Needed: 200 runners a year, two for each model jet, to take the first touch when it lands nose-up on grass. One sits under each fan nacelle in a shallow slot. Dimensions run from the slot's floor and its rear end.

- Slot: 2.2 mm wide and 46.2 mm long; the nacelle's skin is 0.9 to 2 mm below the floor.
- Level ground lies 12 mm below the floor, set by other runners further forward.
- The fan housing's lower rear edge is 27 mm behind the slot's end and 1.5 mm above the floor.
- The aircraft's tail tip is 119 mm behind and 26.8 mm above the floor.
- Neither fan nor tail may touch flat ground at 15° nose-up.
- Touchdown load: up to 31 N on one runner, while it slides forward.

Clearance sets this shape. The runner reaches the full 12 mm down to the ground plane, and its lowest part lies near the rear of the slot. Nose-up, the aircraft rolls back on a heel of 6 mm radius. The tail then touches at about 17° and the fan housing only beyond 21°, so 15° is clear.

It is a 2 mm PLA plate, printed solid on its side so that the load runs along the layers. The flat is about 13 mm long. Ahead of it the edge climbs at 23°, which lets the runner slide over grass instead of digging in.

The slot is shallow, so I use its whole length: the upper edge is 46 mm long and straight, and seats on the floor. Upward load goes directly into that floor. Sideways the runner relies on glue over 0.9 to 2 mm of depth, its weak point in a skidding landing.

The part in CadQuery (millimetres):

```python
"""Nacelle skid. A runner under a fan nacelle.

Y runs to the aircraft's nose and Z up, from the aircraft's own origin: the slot's floor is at z = -28, and the runner's rear end at y = 14, 0.1 ahead of the slot's."""

import cadquery as cq

DATUM = 40  # height of the aircraft's chord plane, z = 0, above level ground
SKID_T = 2
NACELLE_SKID_Y, Z_NACELLE_SKID = (14, 60), -28  # these touch first, and keep the fans off flat ground until the tail touches, at about 17° nose-up

y0, y1 = NACELLE_SKID_Y
skid = (
    cq.Workplane("YZ")
    .polyline([(y0, Z_NACELLE_SKID), (y0, Z_NACELLE_SKID - 2), (y0 + 4, -DATUM), (y0 + 22, -DATUM), (y1, Z_NACELLE_SKID - 2), (y1, Z_NACELLE_SKID)])
    .close()
    .extrude(SKID_T / 2, both=True)
    .edges("|X and <Z")
    .fillet(6)
)

result = skid
```
